Please design the underside of a toy quadcopter's body. It closes the frame and carries a battery that a parent changes by hand. Datum: the middle of the frame's lower rim; y aft, z up. The floor is at z -21.

- Frame rim: 27 x 33 mm, corners 3 mm. Open wire channels leave it at y 3.5 to both sides, 4.4 mm wide, and fore and aft, 7 mm wide as far as y ±18.8 and 4.4 mm beyond. Their lower edges are level with the rim as far as x ±24 and y ±26.5, then sweep down.
- Board grommets at (±9.5, ±12.5) end at z 5.0 and must be clamped upward; 1.7 x 7 mm screws go through them.
- Battery: 20 g, top at z -2.2, y -14.7 to 29.4, 24.4 mm wide over its rails. Two toes, 3.4 mm wide at x ±8.2, stick out 1.3 mm in front, undersides 1.4 mm below the top. The tail swings up through 20 degrees; its lower rim ends at z -14.4.
- Battery connector: 5.6 x 3.7 mm at (-3.5, -12.75), coming down from the board.
- A slide switch, 8.5 x 3.7 x 3.5 mm, needs a home.

In a fall the battery pulls with 29 N. 200,000 a year.

A springy latch and thin walls in one piece suggest ABS, injection moulded. Four bosses rise to the grommets, so the same screws close the frame and clamp the board.

The bay's side and rear walls are 1.1 mm thick and 6 mm deep, with 0.2 mm of play round the battery. The front wall is only 3 mm deep so that the battery can swing. Two windows in it take the toes, and one slide in the tool forms them.

The latch is a finger about 1 mm thick and 7.2 mm wide with a square barb reaching 0.8 mm under the rim. A square barb cannot cam open. Its share of the fall load, 16 N, gives about 19 MPa. Drawing the tab back takes 3 to 4 N.

Tongues close the wire channels, a cup at one side holds the switch, and four slots lighten the 1.2 mm tray.

CAD program (CadQuery, mm):

```python
"""Belly cover. Here z = 0 is the floor, 21 below the middle of the frame's rim; x and y are as in the brief."""

import math
import cadquery as cq

SIDES = (1, -1)  # left, right
DRAFT = 1  # of the hard plastics
FIT = 0.2  # play between mouldings
CROSS_Y = 42  # front and rear rotor from the centre
WING_ROTOR = (39.5, 3.5)
CLEAR_D = 2
BOX, BOX_R = (27, 33), 3
RIM_Z = 21
RISER_W, RISER_Y = 7, 18.8
ARM_W = 4.4
ARM_LOW = 16
ARM_KNEE = [(10.9, ARM_LOW), (11.1, 19.3), (13.2, 20.5), (15.5, RIM_Z)]
BOARD_Z = 26.8
POSTS = [(x * 9.5, y * 12.5) for x in SIDES for y in SIDES]
DAMPER_T = 0.8
HEADER = (5.6, 3.7)
HEADER_AT = (-3.5, -12.75)
TRAY_Z, COVER_SEAT_Z, COVER_BOSS_D = 18.8, 24.9, 5.7
COVER_WALL, BAY_WALL, BAY_Z, BAY_FRONT_Z = 1.2, 1.1, 12.8, 15.8
TRAY_SLOT, TRAY_SLOT_PITCH, TRAY_SLOTS, TRAY_SLOT_Y = (16, 2.6), 4.4, 4, 1.5  # lighten the tray
LATCH_W, LATCH_SLIT, LATCH_BARB, LATCH_ROOT_Z, LATCH_TAB_Z = 7.2, 1.2, 0.8, 15.6, 3.8  # a square barb; a finger draws its tab back with 4 N
EAR, EAR_Z = (-15.7, 17), 12.8  # the cup of the power switch
SWITCH = (8.5, 3.7, 3.5)
SWITCH_TRAVEL = 2
LEVER = (2, 1.5)
PACK_W = 23.4
PACK_Y = (-14.7, 29.4)
PACK_H = 12.2
PACK_DRAFT = 0.5
PACK_RIM_Z = TRAY_Z - PACK_H
PACK_RAIL = 0.5
TOE_X = 8.2
TOE_W = 3.4
TOE_Z = 17.4


def tan(degrees):
    return math.tan(math.radians(degrees))


def block(x, y, width, length, z0, z1, draft=DRAFT, radius=0):
    """A drafted block, width by length at z0, narrowing toward z1."""
    high, way = abs(z1 - z0), math.copysign(1, z1 - z0)
    less = high * tan(draft)
    plane = cq.Plane(origin=(x, y, z0), xDir=(1, 0, 0), normal=(0, -way, 0))
    solid = cq.Workplane(plane).wedge(
        width, high, length, less, less, width - less, length - less, centered=(True, False, True)
    )
    return solid.edges("not (<Z or >Z)").fillet(radius) if radius else solid


def post(x, y, diameter, z0, z1, draft=DRAFT):
    """A drafted round post, of that diameter at z0, narrowing toward z1."""
    base, way, high = cq.Vector(x, y, z0), cq.Vector(0, 0, z1 - z0), abs(z1 - z0)
    if draft:
        return cq.Solid.makeCone(diameter / 2, diameter / 2 - high * tan(draft), high, base, way)
    return cq.Solid.makeCylinder(diameter / 2, high, base, way)


BAY_Y = (PACK_Y[0] - FIT, PACK_Y[1] + FIT)
BARB_Y, BARB_Z = PACK_Y[1] - (TOE_Z - PACK_RIM_Z) * tan(PACK_DRAFT) - LATCH_BARB, PACK_RIM_Z - FIT


def latch_window():
    """The steel that forms the latch's barb comes down inside the bay's rear wall."""
    rise = RIM_Z - BARB_Z
    rows = [
        (BARB_Z, BARB_Y - 0.1, BAY_Y[1], 0.2),
        (RIM_Z, BARB_Y - 0.1 - rise * tan(3), BAY_Y[1] + rise * tan(0.5), 0.2 + rise * tan(3)),
    ]
    wires = [
        cq.Wire.makePolygon(
            [cq.Vector(s * (LATCH_W / 2 + more), y, z) for y, s in ((a, -1), (a, 1), (b, 1), (b, -1))],
            close=True,
        )
        for z, a, b, more in rows
    ]
    return cq.Solid.makeLoft(wires, True)


def toe_windows(length=3):
    """Two windows in the bay's front wall, open to -y."""
    return [
        block(
            s * TOE_X, (TOE_Z - FIT + TRAY_Z) / 2, TOE_W + 2 * FIT, TRAY_Z - TOE_Z + FIT,
            -BAY_Y[0] - 0.2, length - BAY_Y[0], -3,
        ).rotate((0, 0, 0), (1, 0, 0), 90)
        for s in SIDES
    ]


def cover_tongues():
    """They shut the frame's wire channels from below: y of the middle, width, length."""
    knee = ARM_KNEE[-1][0]
    return [
        (0, RISER_W, 2 * RISER_Y),
        (0, ARM_W, 2 * (CROSS_Y - knee)),
        (WING_ROTOR[1], 2 * (WING_ROTOR[0] - knee), ARM_W),
    ]


def make_belly_cover():
    """Shuts the frame and clamps the board's dampers. Its bay walls the battery in, and holds it by the toes in front and a latch behind."""
    front, rear = BAY_Y
    part = block(0, 0, *BOX, TRAY_Z, RIM_Z, 0, BOX_R)
    for tongue in cover_tongues():
        part = part.union(block(0, *tongue, RIM_Z, RIM_Z - COVER_WALL, 0))

    # the bay
    outline = (
        cq.Sketch()
        .rect(BOX[0], BOX[1] / 2 + rear + BAY_WALL)
        .vertices("<Y")
        .fillet(BOX_R)
        .reset()
        .vertices(">Y")
        .fillet(2)
        .reset()
    )
    bay = (
        cq.Workplane("XY", origin=(0, (rear + BAY_WALL - BOX[1] / 2) / 2, TRAY_Z))
        .placeSketch(outline)
        .extrude(BAY_Z - TRAY_Z, taper=0.6)
        .cut(block(0, (front + rear) / 2, PACK_W + 2 * (PACK_RAIL + FIT), rear - front, TRAY_Z, 0, -0.6, 1))
    )
    # the front wall is low, so that the battery can swing
    corner = BOX_R - BOX[1] / 2
    bay = bay.cut(
        cq.Workplane("YZ")
        .polyline([
            (-BOX[1], BAY_FRONT_Z),
            (-BOX[1], BAY_Z),
            (corner + BAY_FRONT_Z - BAY_Z, BAY_Z),
            (corner, BAY_FRONT_Z),
        ])
        .close()
        .extrude(BOX[0], both=True)
    )
    bay = bay.cut(
        cq.Workplane("YZ")
        .polyline([(front, BAY_FRONT_Z + 1.1), (front - 0.6, BAY_FRONT_Z), (front, BAY_FRONT_Z)])
        .close()
        .extrude(PACK_W / 2 - 0.4, both=True)
    )
    bay = bay.cut(block(0, rear, LATCH_W + 2 * LATCH_SLIT, 4, LATCH_ROOT_Z, 0, -DRAFT))

    # the latch
    latch_side = (
        cq.Workplane("YZ")
        .polyline([
            (BARB_Y, TRAY_Z),
            (BARB_Y, BARB_Z - 0.4),
            (rear - 0.1, BARB_Z - 1.9),
            (rear - 0.05, LATCH_TAB_Z),
            (rear + 2, LATCH_TAB_Z),
            (rear + 2, TRAY_Z),
        ])
        .close()
        .extrude(LATCH_W, both=True)
    )
    latch = block(
        0, (rear + BAY_WALL + BARB_Y - 1) / 2, LATCH_W, rear + BAY_WALL - BARB_Y + 1, TRAY_Z, LATCH_TAB_Z, 0.6
    ).intersect(latch_side)
    part = part.union(bay.union(latch))

    for window in (latch_window(), *toe_windows()):
        part = part.cut(window)
    for z in (RIM_Z, EAR_Z):
        part = part.union(
            block(*EAR, SWITCH[1] + 2 * COVER_WALL + 0.4, SWITCH[0] + 2 * COVER_WALL + 0.4, TRAY_Z, z, DRAFT, 1.2)
        )

    hollow = (
        cq.Sketch()
        .rect(BOX[0] - 2 * COVER_WALL, BOX[1] - 2 * COVER_WALL)
        .vertices()
        .fillet(BOX_R - COVER_WALL)
        .reset()
        .push(POSTS)
        .circle(COVER_BOSS_D / 2 + 0.8, mode="s")
        .reset()
    )
    part = part.cut(
        cq.Workplane("XY", origin=(0, 0, RIM_Z)).placeSketch(hollow).extrude(TRAY_Z + COVER_WALL - RIM_Z)
    )
    part = part.cut(block(*EAR, SWITCH[1] + 0.1, SWITCH[0] + 0.1, EAR_Z + COVER_WALL, RIM_Z + 1, -DRAFT))
    part = part.cut(block(*EAR, LEVER[1] + 1, LEVER[0] + SWITCH_TRAVEL + 1, EAR_Z - 1, EAR_Z + 2, 0))

    for x, y in POSTS:
        part = (
            part.union(cq.Workplane(obj=post(x, y, COVER_BOSS_D + 0.1, RIM_Z, BOARD_Z - DAMPER_T)))
            .cut(post(x, y, 3.4, COVER_SEAT_Z, TRAY_Z - 0.01, -DRAFT))
            .cut(post(x, y, CLEAR_D, RIM_Z, BOARD_Z, 0))
        )

    part = part.cut(block(*HEADER_AT, HEADER[0] + 0.5, HEADER[1] + 0.5, TRAY_Z, RIM_Z, 0))
    return part.cut(
        cq.Workplane("XY", origin=(0, TRAY_SLOT_Y, TRAY_Z))
        .rarray(TRAY_SLOT_PITCH, 1, TRAY_SLOTS, 1)
        .slot2D(*TRAY_SLOT, 90)
        .extrude(COVER_WALL)
    )


result = make_belly_cover()
```
